The forearm of a robot is an aluminium tube. This end piece joins it to the elbow by a seam that can be opened. Zero is the face where end piece and elbow meet; plus is toward the tube.

- Elbow: 44 mm bore, over 5 mm deep; 4 mm dowel at radius 26.5, 0°.
- A V-clamp grips both: lip 69.4 mm diameter, 2.7 mm thick, 15° back, neck 62.4 mm.
- A rubber ring 96.6 mm across covers the clamp and seals against a shoulder at 7 mm.
- Tube: 6061, 75 mm outside, begins at 22 mm; bored to 70 mm for 21 mm. A slot at 0° takes a 3 mm key pin at 24.5 mm, standing 1 mm above radius 35.
- A 3 mm wire bundle passes inside.
- 166 N m in bending or twist; 0 to 50 °C.
- 3,000 a year.

Everything about this piece is round, so it is turned. I take 6061, the tube's own alloy, so that heat doesn't work the joint between them.

That joint is adhesive. A sleeve 69.88 mm across and 20 mm long leaves 0.06 mm all round for it. With the whole 166 N m as twist, the shear is 166,000 / (34.9 × 4,390) = 1.1 MPa. Bending is harder on it: the shear then peaks at 166,000 / (π × 34.9² × 20) = 2.2 MPa, which is still little for a structural epoxy. A pin pressed into a 2.98 mm reamed hole sets the angle while the adhesive cures.

The seal needs a shoulder almost as wide as its ring, but the tube is only 75 mm. The body therefore flares out to 95 mm at the seam, with rounded corners. Inside it is hollowed to 38 mm at the spigot and 64 mm in the sleeve, which saves weight and gives the wires room. The dowel's hole is 4.1 mm, an easy fit for closing the seam by hand.

The part in build123d (millimetres):

```python
"""Forearm flare."""

import math
from types import SimpleNamespace as Sizes
from build123d import *

SHOULDER_HEIGHT, UPPER_ARM, FOREARM = 162.5, 425, 392.2
SHOULDER_OFFSET, ELBOW_OFFSET = 137.8, 131.2
WRIST_1 = 126.7
WRIST_2 = 99.7
POSE = (32.5, 57.7, 82, 14, 150, 174)
SLIP = 0.02
BOND = 0.03
TIGHT = 0.01
LEAD, BREAK = 0.5, 0.3  # lead-in chamfer, broken edge
WIDE_SEAM = Sizes(pilot=32, dowel=36.5, neck=41.2, lip=44.7, screw=51.5, clamp=56.8)
NARROW_SEAM = Sizes(pilot=22, dowel=26.5, neck=31.2, lip=34.7, screw=41.3, clamp=46.8)
LIP_T, LIP_ANGLE, LIP_ROOT = 2.7, 15, 0.5  # the clamp screws take 4 N m, which draws the lips together with 29 kN
SPIGOT_SKIN = 7
DOWEL_D, DOWEL_L, DOWEL_SLIP = 4, 10, 4.1
LARGE = Sizes(
    name="Large", r=58, wall=4, foot=-60.5, port_r=57.5, port=69.3, blend=5.5, rim=36, slope=22.5,
    top=73, crown=520, lean=4, corner=14, lid_floor=3, lid_screw=12,
    face=-68.5, gear_z=-58, ring_z=-47, brim_z=-27, plate_z=-24, seat_z=-20, web=13, bridge_w=116, bridge_z=-28,
    gear_size=25, gear_r=55, spline_r=42.5, pitch_r=32, teeth_h=14, roller=3.5, roller_z=-34.5, seal=4.5, cam_r=22.6, cam_z=-55, cam_h=9,
    screw=4, screws=12, gear_circle=51, gear_screw=35, output_circle=36.5, output_screw=12, output_seat=4.6, cbore=7.5,
    front=(30, 42, 7), rear=(35, 47, 7), front_z=-63, preload=(35.4, 41.6, 0.6, 1.6), hub_r=27,
    bore_ring=(48.2, 2.3, 1.5), shaft_ring=(33.9, 2.3, 1.5), tube_hub=3,
    bore=23, cam_d=32, collar_d=38, rotor_d=33, brake_d=30, encoder_d=28, tube=(18, 21),
    stator_r=42.5, gap_r=31.5, stack=18, stack_z=-12.5, winding=5.5, bare=2.2, cup_z=8, lead_angle=90,
    posts=(45, 135, 225, 315), post_r=49, rib=9, brake_post=15, o_ring=90,
    clip=(28.6, 1.5, 3.5, 5), spring=(30.3, 37.7, 0.7, 4.4, 2), washer_d=38, star=Sizes(tip=43, root=6.5, end=2, blend=5, t=2), pin_r=41.5, pin_angle=270,
    solenoid=Sizes(d=16, flats=13, nose=10, pitch=0.75, pin=5, core=8),
    deck_r=53, deck_hole=23, notch=9, pole_pairs=64, set_angle=180, head_angle=165, ring_tight=0.03,
    plugs={"port power": (34, 8), "port bus": (34, -5), "shaft power": (-35, 6), "shaft bus": (-34, -6), "motor": (0, 35), "brake": (19, -40),
           "wrist power": (-34, -17), "encoder": (-24, -6.5)},
    arch=28, bundle=5, rated=140, peak=150)
SMALL = Sizes(
    name="Small", r=38.5, wall=3.5, foot=-46, port_r=38.2, port=44.7, blend=6.5, rim=22, slope=25,
    top=55, crown=300, lean=0, corner=13, lid_floor=2, lid_screw=6,
    face=-55, gear_z=-47, ring_z=-40.5, brim_z=-26, plate_z=-23.5, seat_z=-20.5, web=9.5, bridge_w=30.8, bridge_z=-11,
    gear_size=14, gear_r=35, spline_r=25, pitch_r=17.8, teeth_h=9, roller=2.5, roller_z=-31.5, seal=3, cam_r=12.5, cam_z=-44.5, cam_h=6,
    screw=3, screws=8, gear_circle=32, gear_screw=25, output_circle=21.5, output_screw=10, output_seat=3.4, cbore=6,
    front=(15, 24, 5), rear=(17, 26, 5), front_z=-50.5, preload=(19.4, 23.6, 0.3, 1.1), hub_r=15.5,
    bore_ring=(26.8, 1.75, 1), shaft_ring=(16.4, 1.75, 1.2), tube_hub=1.5,
    bore=12, cam_d=17, collar_d=19.5, rotor_d=16, brake_d=15, encoder_d=14, tube=(9.5, 11),
    stator_r=25, gap_r=17.5, stack=14, stack_z=-15, winding=4, bare=1.6, cup_z=1.5, lead_angle=120,
    posts=(60, 180, 300), post_r=30.2, rib=7, brake_post=12, o_ring=54,
    clip=(14.3, 1, 2.2, 3.6), spring=(15.2, 22, 0.25, 3, 4), washer_d=22, star=Sizes(tip=26.4, root=5, end=2, blend=3, t=1.5), pin_r=25.3, pin_angle=240,
    solenoid=Sizes(d=11, flats=9, nose=6, pitch=0.5, pin=3, core=6),
    deck_r=34.1, deck_hole=13, notch=7, pole_pairs=32, set_angle=150, head_angle=202.5, ring_tight=0.025,
    plugs={"port power": (23.5, 10.5), "port bus": (23.5, -9.5), "shaft power": (-23, 6.5), "shaft bus": (-22.5, -4), "motor": (-1.5, 28), "brake": (3, -28.5),
           "encoder": (-13, -10.5)},
    arch=19, bundle=3, rated=14, peak=28)
DECK_T = 2
BOARD_POST = 8
LID_POST = 22
BOARD_T = 1.6
WASHER_T = 1
STAR_DROP = 2.5
ROOF = 1.5
RING_PLAY = 0.05
TUBE_LIP = 0.6
TRACK = Sizes(pole=1.28, apart=3.6, margin=2, gap=1.3, disc=2, high=6.2, setting=0.5, wall=4.5, screw=4, screw_z=2.4)  # the motor encoder's nonius ring, sized for an iC-MU
HEAD = Sizes(ring_t=2.5, ring_w=6, gap=0.4, w=7, foot=(4.2, 16.4, 1.2), screws=12, screw=5, way=3, bundle=2)  # the output encoder, on the gear's two rings
TUBE_GAP = 1.4  # from a cable tube's end to the board, room for the grommet
CLIP_REACH = 4.9
for j in (LARGE, SMALL):
    j.deck_z = j.cup_z + j.brake_post
    j.board_z = j.deck_z + DECK_T + BOARD_POST
    j.lid_seat = j.board_z + BOARD_T + LID_POST
    j.star_z = j.deck_z - STAR_DROP - j.star.t
    j.spring_z = j.star_z - 2 * WASHER_T - j.spring[3]
    j.clips_z = (j.spring_z - j.clip[1], j.star_z + j.star.t + 2 * WASHER_T)
    j.preload_z = j.front_z - j.preload[3]
    j.brim_r = j.spline_r + 3
    j.rear_z = j.seat_z - ROOF - j.rear[2]
    j.bore_ring_z, j.shaft_ring_z = j.rear_z - RING_PLAY - j.bore_ring[2], j.seat_z - ROOF + RING_PLAY
    j.tube_z, j.tube_top = j.face - j.tube_hub + TUBE_LIP, j.board_z - TUBE_GAP
    j.track_z = j.board_z - TRACK.gap
    j.hub_z = j.track_z - TRACK.high
    j.encoder_z = j.hub_z - TRACK.setting
    j.master_r = j.pole_pairs * TRACK.pole / math.pi
    j.track_r, j.reader_r = round(j.master_r + TRACK.margin), j.master_r - TRACK.apart / 2
    j.flats_z = j.star_z - 2 * WASHER_T - 1
    j.lead_z, j.lead_r = j.stack_z + j.stack + j.winding + 1.5, (j.gap_r + 1.3 + j.stator_r - j.bare) / 2
    j.notches, j.peg_r = (0, j.lead_angle, j.head_angle), j.deck_r - j.notch - 2.6
    j.wire_r, j.head_wire_r = (j.peg_r + CLIP_REACH + bundle / 2 for bundle in (j.bundle, HEAD.bundle))
    j.outlet_angle = j.lead_angle - math.degrees(math.acos(j.lead_r / j.wire_r))
    j.gear_thread = j.ring_z + j.gear_screw - j.seat_z + 1
TABLE = Pos(0, 0, 6)
PLATE = Sizes(side=220, t=20, centre=(-6, 20), screws=200, spot=11, sunk=1, corner=2, spare=((106, (45, 135, 225, 315)), (85, (45, 135))))
BASE = Sizes(r=74.5, foot=20, waist=57.7, h=SHOULDER_HEIGHT + LARGE.face, circle=66, floor=23, seat=14.5, cbore=14,
             root=8.5, root_at=67, flank=50, pin=8, pin_depth=9, slot=10, gland_z=15, gland_flat=64, gland_spot=26)
UPPER_TUBE = Sizes(seam=WIDE_SEAM, r=43, seat=40, bore=39.5, flare=57.3, cone=21, neck=25)
FORE_TUBE = Sizes(seam=NARROW_SEAM, r=37.5, seat=35, bore=34.5, flare=47.5, cone=18, neck=22)
LAP, WRIST_END_NECK = 20, 11  # bonded length of a tube's end fittings
KEY = Sizes(d=3, long=6, z=2.5, proud=1, slot=3.04, deep=1.5, slot_l=4.4, corner=0.8)  # a pin in a slot clocks each fitting in its tube
ELBOW_X = 77.6
UPPER_TUBE.length = UPPER_ARM - 2 * (LARGE.port + UPPER_TUBE.neck)
FORE_TUBE.length = FOREARM - ELBOW_X - FORE_TUBE.neck - SMALL.port - WRIST_END_NECK
FLEXURE = Sizes(z=-82, t=6, ledge=5, ring=23.5, hub=12.5, pilot=5, spoke=7, root=2.5, circle=27.3, hub_circle=9, dowel=3,
                gap=0.15, mouth=0.5, stop_hole=4.2, pin_sunk=0.5, seal_z=-90.5, seal_r=30.4, seal_w=2.6)  # the gap shuts before the spokes yield in tilt or thrust
PLATE.pin_hole, KEY.hole, FLEXURE.dowel_hole = (d - 2 * TIGHT for d in (BASE.pin, KEY.d, FLEXURE.dowel))
ALONG_PORT = Location(Plane((0, 0, 0), (0, 0, 1), (1, 0, 0)))
FLIP = Rot(180, 0, 0)


def port_frame(housing, x):
    """On a housing's port axis, with z pointing out of the port and x toward the lid."""
    return housing * Pos(x, 0, 0) * ALONG_PORT


FOOT = TABLE * Pos(0, 0, PLATE.t)
OUT_1 = FOOT * Pos(0, 0, SHOULDER_HEIGHT)
JOINT_1 = OUT_1 * Rot(0, 0, POSE[0] + 90)
OUT_2 = port_frame(JOINT_1, SHOULDER_OFFSET)
JOINT_2 = OUT_2 * Rot(0, 0, 90 - POSE[1])
JOINT_3 = JOINT_2 * Pos(UPPER_ARM, 0, 0) * Rot(0, 0, 180)
OUT_3 = JOINT_3 * Rot(0, 0, POSE[2])
ELBOW = OUT_3 * Pos(0, 0, -ELBOW_OFFSET) * Rot(0, 0, 180)
JOINT_4 = ELBOW * Pos(FOREARM, 0, 0) * Rot(0, 180, 0)
OUT_4 = JOINT_4 * Rot(0, 0, POSE[3])
JOINT_5 = OUT_4 * Pos(0, 0, -WRIST_1) * ALONG_PORT
OUT_5 = JOINT_5 * Rot(0, 0, POSE[4])
JOINT_6 = OUT_5 * Pos(0, 0, -WRIST_2) * ALONG_PORT
OUT_6 = JOINT_6 * Rot(0, 0, POSE[5])
LARGE.frames, LARGE.outputs = (JOINT_1, JOINT_2, JOINT_3), (OUT_1, OUT_2, OUT_3)
SMALL.frames, SMALL.outputs = (JOINT_4, JOINT_5, JOINT_6), (OUT_4, OUT_5, OUT_6)
for j in (LARGE, SMALL):
    j.solenoids = [frame * Rot(0, 0, j.pin_angle) * Pos(j.pin_r, 0, j.deck_z + DECK_T) for frame in j.frames]
    j.set_screw = port_frame(Rot(0, 0, j.set_angle) * Pos(0, 0, j.hub_z + TRACK.screw_z), j.encoder_d / 2 - SLIP + TRACK.screw)
    j.head = Rot(0, 0, j.head_angle) * Pos(j.gear_circle - 0.5, 0, j.ring_z) * FLIP
    j.head_screws = [j.head * Pos(0, side * HEAD.screws / 2, 0) for side in (1, -1)]
for t in (UPPER_TUBE, FORE_TUBE):
    t.key = port_frame(Pos(0, 0, t.neck + KEY.z), t.seat)
DOWN = (Align.CENTER, Align.CENTER, Align.MAX)


def tan(degrees):
    return math.tan(math.radians(degrees))


def section(points, plane=Plane.XZ):
    """Half section through (radius, height) corners; a third number chamfers a corner or, if negative, rounds it."""
    with BuildSketch(plane) as sketch:
        Polygon(*[point[:2] for point in points], align=None)
        for r, z, size in (point for point in points if len(point) == 3):
            corner = sketch.vertices().sort_by_distance((r, z, 0))[0]
            chamfer(corner, size) if size > 0 else fillet(corner, -size)
    return sketch.sketch


def turned(points):
    with BuildPart() as piece:
        revolve(section(points), Axis.Z)
    return piece.part


def drilled(d, depth):
    """A blind hole that ends in the drill's point, down from z = 0."""
    return turned([(0, 0), (d / 2, 0), (d / 2, -depth), (0, -depth - 0.3 * d)])


def dowel_hole(d=DOWEL_D):
    return drilled(d, DOWEL_L / 2 + 1)


def lip_height(seam, r):
    return LIP_T + (seam.lip - r) * tan(LIP_ANGLE)


def lip(seam, face, way):
    """Corners of a clamp lip from its face back to its neck; way is the side on which the piece lies."""
    return [(seam.lip, face, BREAK), (seam.lip, face + way * LIP_T), (seam.neck, face + way * lip_height(seam, seam.neck), -LIP_ROOT)]


def spigot(seam, face):
    return [(seam.pilot - SLIP, face - 3, LEAD), (seam.pilot - SLIP, face), *lip(seam, face, 1)]


def lap(t, neck):
    """Corners of the sleeve that is bonded into a tube."""
    return [(t.r, neck), (t.seat - 2 * BOND, neck), (t.seat - 2 * BOND, neck + LAP, LEAD), (t.seat - 3, neck + LAP, 1)]


def flare_profile(t):
    bore = t.seam.pilot - 3
    return [(bore, -3, 1), *spigot(t.seam, 0), (t.seam.neck, SPIGOT_SKIN), (t.flare, SPIGOT_SKIN), (t.flare, SPIGOT_SKIN + 2.5, -2),
            (t.r, t.cone, -6), *lap(t, t.neck), (t.seat - 3, 17), (bore, 9)]


t = FORE_TUBE

with BuildPart() as piece:
    revolve(section(flare_profile(t)), Axis.Z)
    with Locations(Pos(t.seam.dowel, 0, 0) * FLIP):
        add(dowel_hole(DOWEL_SLIP), mode=Mode.SUBTRACT)
    with Locations(t.key):
        Cylinder(KEY.hole / 2, KEY.long, align=DOWN, mode=Mode.SUBTRACT)

result = piece.part
```
